Design the wheel body for a small soccer robot that changes direction constantly on an indoor field. It carries a bought rubber tyre, 52 mm outside, 48 mm inside and 6.5 mm wide, with a rib inside that is 3 mm wide and reaches in to 45 mm diameter. Those are its sizes once stretched onto the wheel; it is moulded 7% smaller. The wheel goes on a 4 mm shaft with a flat 1.5 mm from its centre. Measured outward along the shaft from the face of a gear that the wheel butts against, the chassis plates end at 2.5 mm, the tyre's middle belongs at 7.25 mm and the shaft ends at 10.5 mm. The tyre brings up to 64 N from the floor, and the shaft up to 0.12 N m. Forty a year.

Tyre and shaft must run true to each other, so hub, rim, groove and bore are turned in one chucking, from aluminium 6061-T6.

The rim is 48 mm across and 6.5 mm wide, as the tyre is. A groove 3 mm wide and 1.5 mm deep takes the tyre's rib and leaves a 1.75 mm lip on each side, so hard turns can't push the tyre off. The stretched tyre grips the rim, so no glue is needed.

The disc starts 4 mm out from the gear, which clears the chassis plates by 1.5 mm. A hub 10 mm across fills those 4 mm. It butts against the gear and has 3 mm of wall for an M2.5 set screw on the shaft's flat. Hub and disc together give a bore 10.5 mm long, over twice the shaft's diameter, so the wheel doesn't wobble. I leave the disc solid; it weighs about 30 g.

The part in OpenSCAD (millimetres):

```openscad
// Wheel. z runs outward along the shaft; z = 0 is the disc's inner face, and the gear's face is at z = -4.

$fn = 192;
eps = 0.01;

M2_5 = 2.5;
LEAD_IN = 0.3;
DISC_D = 48;
WHEEL_WIDTH = 6.5;
GROOVE_D = 45;
GROOVE_WIDTH = 3;
HUB_D = 10;
WHEEL_HUB = 4;
HUB_BORE = 4.02;

GROOVE_Z = [(WHEEL_WIDTH - GROOVE_WIDTH) / 2, (WHEEL_WIDTH + GROOVE_WIDTH) / 2];

module disc() {
    rotate_extrude()
        polygon([
            [0, 0],
            [DISC_D / 2 - LEAD_IN, 0],
            [DISC_D / 2, LEAD_IN],
            [DISC_D / 2, GROOVE_Z[0]],
            [GROOVE_D / 2, GROOVE_Z[0]],
            [GROOVE_D / 2, GROOVE_Z[1]],
            [DISC_D / 2, GROOVE_Z[1]],
            [DISC_D / 2, WHEEL_WIDTH - LEAD_IN],
            [DISC_D / 2 - LEAD_IN, WHEEL_WIDTH],
            [0, WHEEL_WIDTH]
        ]);
}

module hub_bore() {
    translate([0, 0, -WHEEL_HUB - eps])
        cylinder(d = HUB_BORE, h = WHEEL_HUB + WHEEL_WIDTH + 2 * eps);
    // lead-in at the hub's end
    translate([0, 0, -WHEEL_HUB - eps])
        cylinder(r1 = HUB_BORE / 2 + LEAD_IN + eps, r2 = HUB_BORE / 2 - eps, h = LEAD_IN + 2 * eps);
}

module wheel() {
    difference() {
        union() {
            disc();
            translate([0, 0, -WHEEL_HUB])
                cylinder(d = HUB_D, h = WHEEL_HUB + 1);
        }
        hub_bore();
        // radial screw hole, through the +y side of the hub
        translate([0, 0, -WHEEL_HUB / 2])
            rotate([-90, 0, 0])
                cylinder(d = M2_5, h = HUB_D / 2 + eps);
    }
}

wheel();
```
